- An encoder rides on a motor shaft. This part alone keeps its body from turning, and must not load the encoder's small bearings.
- Encoder: 37 mm across, two M3 threads 14.5 mm either side of the axis.
- Motor: two posts, 8 mm across, with M3 threads 25 mm either side of the axis, at right angles to the encoder's threads, in nearly the same plane.
- The encoder's 14 mm hub turns through the middle.
- Washers under the screw heads are 7 mm across.
- At each encoder screw, a spacer 1 mm thick and 6 mm across sits between this part and the encoder, so that this part can bend both ways along the shaft.
- Motion: the body wanders about 0.05 mm in any sideways direction each turn, and 0.1 mm along the shaft as the motor warms.
- Any twist appears as an error of angle.
- Runs for 15,000 hours; 20,000 pieces a year.

It has to be soft in three directions and stiff in twist. Thin leaves do that: they bend easily, but hardly stretch.

The part is one 0.3 mm sheet of hard 301 strip, pierced and blanked flat. Each screw sits in a 7 mm eye in the middle of a 31 mm leaf, 1.05 mm wide. The encoder's two leaves let it move one way, and the posts' two leaves, at right angles, let it move the other. Twist pulls the leaves lengthways.

Each half leaf is 12 mm long and gives 12EI/L³ = 39 N/mm. Four together make about 155 N/mm, so 0.05 mm of wander costs the encoder about 8 N. Along the shaft the 0.3 mm thickness bends, at only about 6 N/mm.

The web between the leaves is at least 2.2 mm wide, twice a leaf, so that it adds little twist. Its 16 mm bore clears the hub by 1 mm. Inner corners have a 1 mm radius against fatigue.

The part in CadQuery (millimetres):

```python
"""Torque support. Two pairs of leaves at right angles on a stiff web: they give along and across the shaft, but not in twist."""

import cadquery as cq

CLEARANCE = {2.5: 2.9, 3: 3.4, 4: 4.5}
POST_RING = 50
ENCODER_D = 37
ENCODER_HOLES = 29
SUPPORT_T = 0.3
SUPPORT_BORE = 16
LEAF_L = 31
LEAF_W = 1.05
LEAF_ROOM = 8.6
EYE_D = 7
POSTS = [(POST_RING / 2, 0), (-POST_RING / 2, 0)]
ENCODER_SCREWS = [(0, ENCODER_HOLES / 2), (0, -ENCODER_HOLES / 2)]

support = cq.Workplane("XY").rect(POST_RING + LEAF_W, ENCODER_D).extrude(SUPPORT_T)
for eyes, room, leaf in (
    (ENCODER_SCREWS, (LEAF_L, LEAF_ROOM), (LEAF_L, LEAF_W)),
    (POSTS, (LEAF_ROOM, LEAF_L), (LEAF_W, LEAF_L)),
):
    places = cq.Workplane("XY").pushPoints(eyes)
    support = (
        support.cut(places.rect(*room).extrude(SUPPORT_T))
        .union(cq.Workplane("XY").pushPoints(eyes).rect(*leaf).extrude(SUPPORT_T))
        .union(cq.Workplane("XY").pushPoints(eyes).circle(EYE_D / 2).extrude(SUPPORT_T))
    )

support = support.edges("|Z").filter(lambda e: abs(e.Center().y) > 0.1).fillet(1)

result = (
    support.faces(">Z")
    .workplane(origin=(0, 0, SUPPORT_T))
    .hole(SUPPORT_BORE)
    .pushPoints(POSTS + ENCODER_SCREWS)
    .hole(CLEARANCE[3])
)
```
